- Closes the open side of a robot's lower arm against spatter and dust; behind it run a belt drive on one side and leads on the other. Two per robot, 800 a year.
- Datum: shoulder axis; z along the arm, x across it, mm.
- Arm's side face: a flat strap 98 wide that ends in a disc of radius 82 about z 370. The opening in it starts at z 103 and leaves a land 6 wide.
- M4 threads at (±42, 99), (±42, 219), (±53, 317) and (±53, 423).
- A rubber gasket, 0.8 thick when squeezed, lies between. Along the strap and round the disc it reaches 7 inside the land.
- A barrel of radius 85 about the datum stands higher than the face. The face is machined from z 91 up; below that the casting stands up to 3.5 higher.
- With the arm leaned back, its lower end lies between the turret's cheeks, which stand 9 off the face. Plate and screw heads must pass them.
- At z 370 a pulley turns with its end level with the face, and must not be touched when a hand pushes with 50 N.

Nothing behind this opening needs depth, so a flat plate is enough: 2 mm 5052 sheet, laser cut and painted. A cast or pressed cover would add a tool for no gain in shape.

The pulley leaves only the gasket's 0.8 mm. Taking the disc as a round plate held at 76 mm radius, 50 N in the middle bends it about 0.3 mm. The strap's side is open, so the real figure is somewhat higher, but there is room for it.

The outline follows the arm's face 1.5 mm inside its edge: a strap 95 mm wide and a disc of 80.5 mm radius. It starts at z 92, 1 mm clear of the step in the casting and 7 mm clear of the barrel. The eight screw holes are 4.5 mm and symmetrical about the arm's centre line, so one plate serves both sides. It has no other holes: the opening reaches 43 mm to each side of the centre line along the strap and 76 mm from the disc's centre, and over it even a 3 mm hole would have only the gasket's unpressed inner edge behind it, or nothing, and could let dust in.

The model, in CadQuery:

```python
"""Arm cover, drawn flat: x across the arm, y along it from the shoulder axis (the brief's z), z through the sheet."""

import math
import cadquery as cq

ARM_LENGTH = 370
CLEARANCE = {3: 3.4, 4: 4.5, 5: 5.5, 6: 6.6, 8: 9, 16: 17.5}
ARM_HALF_DEPTH = 49
ARM_DISC_R = 82
ARM_COVER_Z = 92
ARM_COVER_T = 2
ARM_COVER_INSET = 1.5
ARM_SCREWS = [(s * x, z) for x, z in ((42, 99), (42, 219), (53, 317), (53, 423)) for s in (-1, 1)]


def keyhole(start, thickness, by=0):
    """The lower arm from the side: a strap that ends in the elbow disc."""
    half, r = ARM_HALF_DEPTH - by, ARM_DISC_R - by
    neck = ARM_LENGTH - math.sqrt(r**2 - half**2)
    return (
        cq.Workplane("XY")
        .moveTo(-half, start)
        .lineTo(half, start)
        .lineTo(half, neck)
        .threePointArc((0, ARM_LENGTH + r), (-half, neck))
        .close()
        .extrude(thickness)
        .edges("|Z").edges(">Y").fillet(10 + by)
        .edges("|Z").edges("<Y").fillet(4)
    )


cover = (
    keyhole(ARM_COVER_Z, ARM_COVER_T, ARM_COVER_INSET)
    .faces(">Z")
    .workplane(origin=(0, 0, 0))
    .pushPoints(ARM_SCREWS)
    .hole(CLEARANCE[4])
)

result = cover
```
